- Lies on top of a syringe holder, steers the barrel into the holder's close bore, and keeps drips off the top face.
- Datum: barrel axis, and the holder's flat top. Forward is away from the machine.
- Barrel 25.4 mm across, put in from above with its tapered end first; a flange 50 mm wide at its top; holder bore 25.6 mm.
- The holder's top is 40 mm wide and runs from 18 mm in front of the axis to 44 mm behind it, where an upright plate begins. Its front corners are cut off, from 8 mm either side of the middle at the front edge to full width 4 mm in front of the axis.
- Held by one M3 thumb screw, 8 mm long under its 8 mm head, in a 7 mm deep thread 33 mm behind the axis and 7.5 mm to the left, seen from the front.
- No load but the hand that inserts the barrel. Glue and solvent; taken off for cleaning.
- One per robot, 500 a year.

Nothing loads this piece, so cleaning and fit decide it. It is a flat aluminium plate, faced from 3 mm stock to 2.66 mm and milled to outline with its two holes in one clamping. Solvent does not harm it, and once the barrel is out it lifts off after one thumb screw.

The barrel hole is 25.8 mm, 0.2 mm wider than the holder's. The holder alone then locates the syringe, and the ring only leads it in. The screw hole is 3.4 mm, so the ring can settle round the barrel before the screw is tightened. While the barrel is out, only the screw's grip keeps the ring from swinging, and half a degree is enough to block the next barrel: then loosen the screw, put the barrel in and tighten again.

In front the outline follows the holder, cut corners included, which leaves about 5 mm of metal round the hole. Behind, it narrows to 24 mm and ends 6 mm short of the upright plate, so a finger gets in at its slanted sides and a cloth behind it. The corners are rounded by 3 mm for the hand.

At this thickness the 8 mm screw still has 5.3 mm of thread in the holder.

The part in FreeCAD (millimetres):

```python
"""Guide ring. The barrel's axis stands at x = 0, y = -128 and the holder's top at z = 424; forward is -Y."""

import FreeCAD as App
import Part
from FreeCAD import Vector

NEEDLE_Y = -128
PLATE_Y = (-84, -75)
HOLDER_HALF = 20
HOLDER_TOP = 424
BARREL_D = 25.4
GUIDE_T = 2.66
GUIDE_SCREW_AT = (-7.5, -95)
CLEAR = {2.5: 2.9, 3: 3.4, 4: 4.5, 5: 5.5, 6: 6.6}


def symmetric(half):
    return half + [(-x, y) for x, y in reversed(half)]


RING_FRONT = NEEDLE_Y - 18
RING_PLAN = [(8, RING_FRONT), (HOLDER_HALF, NEEDLE_Y - 4)]


def make_guide_ring():
    plan = symmetric([*RING_PLAN, (HOLDER_HALF, NEEDLE_Y + 12), (12, PLATE_Y[0] - 6)])
    points = [Vector(x, y, HOLDER_TOP) for x, y in plan]
    ring = Part.Face(Part.makePolygon(points + points[:1])).extrude(Vector(0, 0, GUIDE_T))
    corners = [e for e in ring.Edges if e.BoundBox.ZLength > GUIDE_T / 2]
    ring = ring.makeFillet(3, corners)
    barrel = Part.makeCylinder((BARREL_D + 0.4) / 2, GUIDE_T, Vector(0, NEEDLE_Y, HOLDER_TOP))
    screw = Part.makeCylinder(CLEAR[3] / 2, GUIDE_T, Vector(*GUIDE_SCREW_AT, HOLDER_TOP))
    return ring.cut([barrel, screw])


result = make_guide_ring()
Part.show(result)
```
